Two of these fans, 2,000 a year, sit on the 19 mm shaft of a dry vacuum pump and move room air at 5 to 40 °C along the shaft and over the pump's fins. Measured downstream from the fan's upstream mounting face, one runs in a fixed shroud of 201.6 mm bore, with fins starting at 21 mm and a counterweight of 52 mm radius turning with it against its downstream face; the other runs in a cone that narrows from 222.9 mm at 0 to 204.7 mm at 17 mm, with a 55 mm coupling hub on its downstream face. Both are clamped endwise between shaft parts and driven by a 6 mm key whose top is 12 mm from the axis, at 1,425 rpm, clockwise as seen from downstream.

One shape has to suit both places, so the shroud, the fins and the counterweight set its limits. It is laser cut from 2 mm 5052-H32 sheet, which takes the 2 mm inside bend radius without cracking, and needs no tool of its own.

Eight arms carry blades 28 mm wide, which still leave about 7 mm between neighbours in the flat blank. Each arm's trailing edge is bent up 30°, so the turning blade throws air downstream. The blades rise to 16.3 mm, 4.7 mm short of the fins. Their tips run on 195.8 mm, about 3 mm inside the shroud.

Blades and bends start 54 mm from the axis. That clears the 52 mm counterweight and leaves a 4 mm gap to the 100 mm hub disc, so the bend doesn't tear into the disc.

The bore is 19.2 mm and the keyway 6.25 mm wide, so the laser-cut fan slides over shaft and key.

The model, in build123d:

```python
"""Fan. Each arm's trailing edge is bent up as a blade"""

from math import cos, hypot, radians, sin
from build123d import *

PLAY = 0.2
CUT = Mode.SUBTRACT
END_D = 19
FAN_T, FAN_BLADES, FAN_HUB_R, FAN_ARM, BLADE_FROM, BLADE_TO, BLADE_CORNER, BLADE_W, BLADE_ANGLE = 2, 8, 50, 5, 54, 97.5, 92, 28, 30
KEYWAY_W = 6.05
KEY_ROOF = 12.3


def polar(r, angle, centre=(0, 0)):
    return centre[0] + r * cos(radians(angle)), centre[1] + r * sin(radians(angle))


def corners(width, height, centre=(0, 0)):
    return [(centre[0] + i * width / 2, centre[1] + j * height / 2) for i, j in ((1, 1), (-1, 1), (-1, -1), (1, -1))]


def profile(outline, plane=Plane.XY):
    with BuildSketch(plane) as sketch:
        with BuildLine():
            for a, b in zip(outline, [*outline[1:], outline[0]]):
                if len(b) == 3:
                    RadiusArc(a[:2], b[:2], -b[2])
                elif hypot(b[0] - a[0], b[1] - a[1]) > 1e-6:
                    Line(a[:2], b)
        make_face()
    return sketch.sketch


def prism(outline, z0, z1, taper=0):
    """An outline extruded from z0 to z1, narrowing by its draft."""
    with BuildPart() as part:
        extrude(profile(outline, Plane.XY.offset(z0)), z1 - z0, dir=(0, 0, 1))
        if taper:
            draft(part.faces().filter_by(Axis.Z, reverse=True), Plane.XY.offset(z0), taper if z1 > z0 else -taper)
    return part.part


def rod(d, z0, z1, places=((0, 0),), mode=Mode.ADD, on=Location()):
    with Locations(*[on * Pos(x, y, (z0 + z1) / 2) for x, y in places]):
        Cylinder(d / 2, abs(z1 - z0), mode=mode)


def hole(d, z0, z1, places=((0, 0),), on=Location()):
    rod(d, z0, z1, places, CUT, on)


def keyed_bore(length, play=0):
    hole(END_D + play, 0, length)
    add(prism(corners(KEY_ROOF, KEYWAY_W + play, (KEY_ROOF / 2, 0)), 0, length), mode=CUT)


centre, end = (FAN_ARM + FAN_T, 2 * FAN_T), BLADE_ANGLE - 90
under, over = polar(2 * FAN_T, end, centre), polar(FAN_T, end, centre)
bend = [(FAN_ARM, 0), (centre[0], 0), (*under, 2 * FAN_T), over, (centre[0], FAN_T, -FAN_T), (FAN_ARM, FAN_T)]
blade = prism([(BLADE_FROM, 0), (BLADE_TO, 0), (BLADE_CORNER, BLADE_W), (BLADE_FROM, BLADE_W)], 0, FAN_T)
with BuildPart() as arm:
    add(prism(corners(BLADE_TO, 2 * FAN_ARM, (BLADE_TO / 2, 0)), 0, FAN_T))
    extrude(profile(bend, Plane.YZ.offset(BLADE_FROM)), BLADE_TO - BLADE_FROM, dir=(1, 0, 0))
    add(Location((0, *under), (BLADE_ANGLE, 0, 0)) * blade)
with BuildPart() as fan:
    rod(2 * FAN_HUB_R, 0, FAN_T)
    with PolarLocations(0, FAN_BLADES):
        add(arm.part)
    keyed_bore(FAN_T, PLAY)

result = fan.part
```
